One part must hold a robot's elbow drive and its forearm-roll drive. Datum: elbow axis y in the arm's middle plane; the roll axis runs along x at z 174.

- Elbow drive: enters from +y; 115 mm flange, front face at y −40; 90 mm pilot; twelve M4 on 102 mm; a 4 mm dowel at x −51 stands 4 mm out of that face.
- Seal sleeve: 137.05 bore, 7 long, from y 0 toward −y.
- Upper arm: hub of radius 79 from y −1.5 to −70. On the +y side its saddle sweeps at radius 81, ±95° from straight down, 45° each side.
- Roll drive: 56 mm body, eight M3 on 72 mm, a 3 mm dowel at y −36; its 90 mm seal cup seats at x −72.5. The forearm, 112 mm across, starts at x −77.
- At x 118: a 76 mm ring board, three M3 on 68 mm; a cover 104 mm across, four M3 at y and z ±36.5 from the roll axis.
- Drum cover: 150 mm bore at y 70; it snaps into a groove 1 mm deep, from y 59.5 to 62.5.
- Cable: 4.5 mm, from the elbow drive to the ring board.

Elbow peak 167 N m; oil, water jets; 100 yearly.

Two drives at right angles, joined by a cable path, make a hollow shape with few straight walls, so I cast it in sand in A356-T6 and mill the seats. Walls are 4 mm.

The half drum, 158 mm in diameter, clears the upper arm's saddle by 2 mm. A neck 80 mm across rises from it and reaches over the upper arm's hub with a saddle of its own, at radius 81. Taken as a round tube, the neck has a section modulus of about π × 38² × 4 = 18,000 mm³, so 167 N m gives 9 MPa.

The roll tube matches the forearm's 112 mm and ends at x −74, 3 mm short of it. Its front wall is 8 mm thick, with a recess 1.5 mm deep for the seal cup and an O-ring groove in that. A 7 mm bulkhead carries the elbow drive.

At the rear, a ledge with a 92 mm opening takes the cover, and three lugs reach inward to hold the board. The cover's threads are blind, to keep water out.

CAD program (CadQuery, mm):

```python
"""Elbow housing."""

import math
import cadquery as cq

ELBOW_OFFSET = 174  # elbow axis (J3) to roll axis (J4)
WALL = 4  # cast walls
SIDE_ARC, CORNER_ARC = 2.68, 0.567  # the bulged square of neck and roll tube: its radii over its half width
SADDLE_GAP = 2
BLEND = 7
NECK_HALF = 40
TUBE_HALF = 56
TUBE_FRONT = -74
TUBE_EDGE = 1.5
TUBE_END_R = 138
TUBE_END_EDGE = 1.5
CAP_R = 146
CAP_HALF = 52
HUB_R, HUB_END, HUB_OUTPUT = 79, 70, 52
SPIGOT_R, SEAL_W = 70, 5
ELBOW_SEAM = 0
SLEEVE_T = 1.5
CATCH_AT = 7.5
CATCH_W = 3
CATCH_DEPTH = 1
CAP_LEAD = (2.5, 0.9)
# large drive
LARGE_FLANGE_D, LARGE_FLANGE_T = 115, 9
LARGE_PCD, LARGE_N, LARGE_M = 102, 12, 4
LARGE_CLEAR = 4.5  # clearance holes
LARGE_BODY_D = 90
LARGE_OUT_Z = 21
LARGE_BULKHEAD = 7
# small drive
SMALL_PCD, SMALL_N, SMALL_M = 72, 8, 3
SMALL_CASE_D = 56
SMALL_BULKHEAD = 8
SMALL_POST_PCD = 68
SLIP = 0.03
LEAD_IN = 0.5
BOARD_LUG = 7.5
POST_ANGLES = (60, 180, 300)
PIN_ANGLE = 90
PIN_SLOT = 5
J4_SEAL_D = 90
CUP_FLANGE = 1.5
FACE_RING = 82
FACE_GROOVE = 2
DOWEL_SLOT = 1
GASKET_GAP = 1.2
UNIT_THREAD = 5.6
LEDGE_X = 118
LEDGE_T = 7
LEDGE_BORE = 92
CAP_SCREW_AT = 36.5
FAR = 120  # beyond any drum's end
AGAINST_Y = cq.Plane(origin=(0, 0, 0), xDir=(0, 0, 1), normal=(0, -1, 0))  # elbow
TUBE = cq.Plane(origin=(0, 0, ELBOW_OFFSET), xDir=(0, 1, 0), normal=(1, 0, 0))
J4_BOARD = cq.Plane(origin=(LEDGE_X, 0, ELBOW_OFFSET), xDir=(0, 0, -1), normal=(1, 0, 0))  # just under the rear cap
LARGE_SEAT = HUB_OUTPUT - LARGE_OUT_Z
CUP_SEAT = -TUBE_FRONT - CUP_FLANGE


def polar(r, angle):
    return r * math.cos(math.radians(angle)), r * math.sin(math.radians(angle))


def circle_of(pcd, angles):
    """Places on a bolt circle: at the given angles, or so many, half a pitch off the x axis."""
    if isinstance(angles, int):
        angles = [(k + 0.5) * 360 / angles for k in range(angles)]
    return [polar(pcd / 2, a) for a in angles]


def outline(points):
    """Corners (r, z); a third number chamfers that corner."""
    out = []
    for before, (r, z, *c), after in zip(points[-1:] + points, points, points[1:] + points[:1]):
        for other in (before, after) if c else ():
            step = c[0] / math.dist((r, z), other[:2])
            out.append((r + (other[0] - r) * step, z + (other[1] - z) * step))
        out += [] if c else [(r, z)]
    return out


def turn(points, at):
    """Revolves a half section about the z axis of a plane."""
    section = cq.Plane(origin=at.origin, xDir=at.xDir, normal=at.yDir * -1)
    return cq.Workplane(section).polyline(outline(points)).close().revolve(360, (0, 0), (0, 1))


def rods(d, z0, z1, at, spots=((0, 0),)):
    return cq.Workplane(at).workplane(offset=z0).pushPoints(list(spots)).circle(d / 2).extrude(z1 - z0)


def limb(half, z0, z1, at="XY", inset=0):
    """A bulged square, drawn in by inset, between two z."""
    side, corner = SIDE_ARC * half, CORNER_ARC * half
    back = side - half
    centre = (math.sqrt(2 * (side - corner) ** 2 - back ** 2) - back) / 2
    share = (side - inset) / (side - corner)
    a, b = (centre + back) * share - back, centre * share
    s, m = half - inset, centre + (corner - inset) / math.sqrt(2)  # middles of side and corner arcs
    return (
        cq.Workplane(at).workplane(offset=z0)
        .moveTo(a, -b)
        .threePointArc((s, 0), (a, b))
        .threePointArc((m, m), (b, a))
        .threePointArc((0, s), (-b, a))
        .threePointArc((-m, m), (-a, b))
        .threePointArc((-s, 0), (-a, -b))
        .threePointArc((-m, -m), (-b, -a))
        .threePointArc((0, -s), (b, -a))
        .threePointArc((m, -m), (a, -b))
        .close()
        .extrude(z1 - z0)
    )


def pin_slot(d, pcd, z0, z1, at):
    """Takes a dowel that only clocks a piece, which a pilot centres: close across, and free toward the axis."""
    return (
        cq.Workplane(at).workplane(offset=z0)
        .pushPoints([polar(pcd / 2, PIN_ANGLE)])
        .slot2D(DOWEL_SLOT + d + SLIP, d + SLIP, PIN_ANGLE)
        .extrude(z1 - z0)
    )


TUBE_END = cq.Plane(origin=(0, 0, ELBOW_OFFSET), xDir=(0, 0, 1), normal=(0, 1, 0))
J4_MOUNT = cq.Plane(origin=(0, 0, ELBOW_OFFSET), xDir=(0, 0, -1), normal=(-1, 0, 0))
CAP_SCREWS = [(x, y) for x in (-CAP_SCREW_AT, CAP_SCREW_AT) for y in (-CAP_SCREW_AT, CAP_SCREW_AT)]
CAP_RECESS = TUBE_HALF - CAP_HALF - 0.5

# roll tube and neck
skin = (
    limb(TUBE_HALF, TUBE_FRONT, TUBE_END_R + 1, TUBE)
    .faces("<X").edges().chamfer(TUBE_EDGE)
    .intersect(rods(2 * TUBE_END_R, -FAR, FAR, TUBE_END))
    .faces(">X").edges().fillet(TUBE_END_EDGE)
    .union(limb(NECK_HALF, 0, ELBOW_OFFSET))
)
joint = cq.selectors.BoxSelector(
    (-NECK_HALF - 1, -NECK_HALF - 1, ELBOW_OFFSET - TUBE_HALF - 8),
    (NECK_HALF + 1, NECK_HALF + 1, ELBOW_OFFSET - TUBE_HALF + 12),
)
skin = skin.edges(joint).fillet(BLEND)

# room for the other link's part of the drum, and no feather edges on the saddle
reach = math.sqrt((HUB_R + SADDLE_GAP) ** 2 - (NECK_HALF - 2.5) ** 2)
blunt = (
    cq.Workplane("XY")
    .box(2 * (NECK_HALF + 2 * BLEND), FAR - ELBOW_SEAM, reach, centered=(True, False, False))
    .translate((0, -FAR, 0))
)
skin = (
    skin
    .cut(rods(2 * (HUB_R + SADDLE_GAP), ELBOW_SEAM, FAR, AGAINST_Y))
    .cut(blunt)
    .union(rods(2 * HUB_R, -HUB_END, ELBOW_SEAM, AGAINST_Y))
)

# boss and bulkhead for a large drive, which comes in from the drum's open end, and the room for it
face = LARGE_SEAT + LARGE_FLANGE_T
pocket = LARGE_FLANGE_D / 2 + 1.5
inner = HUB_R - WALL
sleeve_r = SPIGOT_R - SLEEVE_T  # carries the sleeve that the seal runs on
spigot_top = ELBOW_SEAM + SEAL_W + 2
body_r = LARGE_BODY_D / 2 + SLIP / 2
housing = (
    skin
    .union(turn([(0, ELBOW_SEAM), (sleeve_r, ELBOW_SEAM), (sleeve_r, spigot_top, LEAD_IN), (0, spigot_top)], AGAINST_Y))
    .union(rods(2 * (pocket + WALL), ELBOW_SEAM, face + LARGE_BULKHEAD, AGAINST_Y))
    .cut(turn([(0, -HUB_END), (inner, -HUB_END), (inner, ELBOW_SEAM - 5), (pocket + 6, ELBOW_SEAM - 5),
               (pocket, ELBOW_SEAM + 1), (pocket, face), (body_r, face, LEAD_IN), (body_r, FAR), (0, FAR)], AGAINST_Y))
)

# room inside neck and tube
lugs = (  # lugs for J4's board
    cq.Workplane(J4_BOARD)
    .polarArray(SMALL_POST_PCD / 2 + 10, POST_ANGLES[0], 360, len(POST_ANGLES))
    .slot2D(20 + BOARD_LUG, BOARD_LUG)
    .extrude(-LEDGE_T)
)
room = (
    limb(NECK_HALF, 0, ELBOW_OFFSET, inset=WALL)
    .cut(rods(2 * (HUB_R + SADDLE_GAP + WALL), ELBOW_SEAM - 5, FAR, AGAINST_Y))
    .union(limb(TUBE_HALF, TUBE_FRONT + SMALL_BULKHEAD, LEDGE_X - LEDGE_T, TUBE, WALL))
    .union(rods(SMALL_CASE_D + SLIP, TUBE_FRONT, 0, TUBE))
    .union(rods(LEDGE_BORE, 0, LEDGE_X, TUBE))
    .cut(lugs)
    .union(limb(TUBE_HALF, LEDGE_X, CAP_R, TUBE, CAP_RECESS))
)
housing = housing.cut(room)

# lead-in and catch groove for a hub ring, at the drum's end
lead, near, far = HUB_END - CAP_LEAD[0], HUB_END - CATCH_AT, HUB_END - CATCH_AT - CATCH_W
housing = (
    housing
    .cut(turn([(inner - 1, -HUB_END), (inner + CAP_LEAD[1], -HUB_END), (inner, -lead), (inner - 1, -lead)], AGAINST_Y))
    .cut(turn([(inner - 1, -near), (inner + CATCH_DEPTH, -near), (inner + CATCH_DEPTH, -far), (inner - 1, -far)], AGAINST_Y))
)

# large drive's mount
housing = (
    housing
    .cut(rods(LARGE_CLEAR, face, face + LARGE_BULKHEAD, AGAINST_Y, circle_of(LARGE_PCD, LARGE_N)))
    .cut(pin_slot(LARGE_M, LARGE_PCD, face, face + LARGE_BULKHEAD, AGAINST_Y))
)

# small drive's mount: seat, face groove, threads, dowel and the chamfered mouth of the bore
groove_r = FACE_RING / 2
mouth_r = (SMALL_CASE_D + SLIP) / 2
housing = (
    housing
    .cut(rods(J4_SEAL_D + 0.2, CUP_SEAT, -TUBE_FRONT, J4_MOUNT))
    .cut(turn([(groove_r, CUP_SEAT), (groove_r + FACE_GROOVE, CUP_SEAT),
               (groove_r + FACE_GROOVE, CUP_SEAT - GASKET_GAP), (groove_r, CUP_SEAT - GASKET_GAP)], J4_MOUNT))
    .cut(rods(SMALL_M, CUP_SEAT, CUP_SEAT - SMALL_BULKHEAD, J4_MOUNT, circle_of(SMALL_PCD, SMALL_N)))
    .cut(pin_slot(SMALL_M, SMALL_PCD, CUP_SEAT, CUP_SEAT - PIN_SLOT, J4_MOUNT))
    .cut(turn([(mouth_r - 1, CUP_SEAT), (mouth_r + LEAD_IN, CUP_SEAT), (mouth_r - 1, CUP_SEAT - 1 - LEAD_IN)], J4_MOUNT))
)

# threads for the rear cap and J4's board
housing = (
    housing
    .cut(rods(3, LEDGE_X - UNIT_THREAD, LEDGE_X, TUBE, CAP_SCREWS))  # blind, to keep water out
    .cut(rods(3, 0, -LEDGE_T, J4_BOARD, circle_of(SMALL_POST_PCD, POST_ANGLES)))
)

result = housing
```
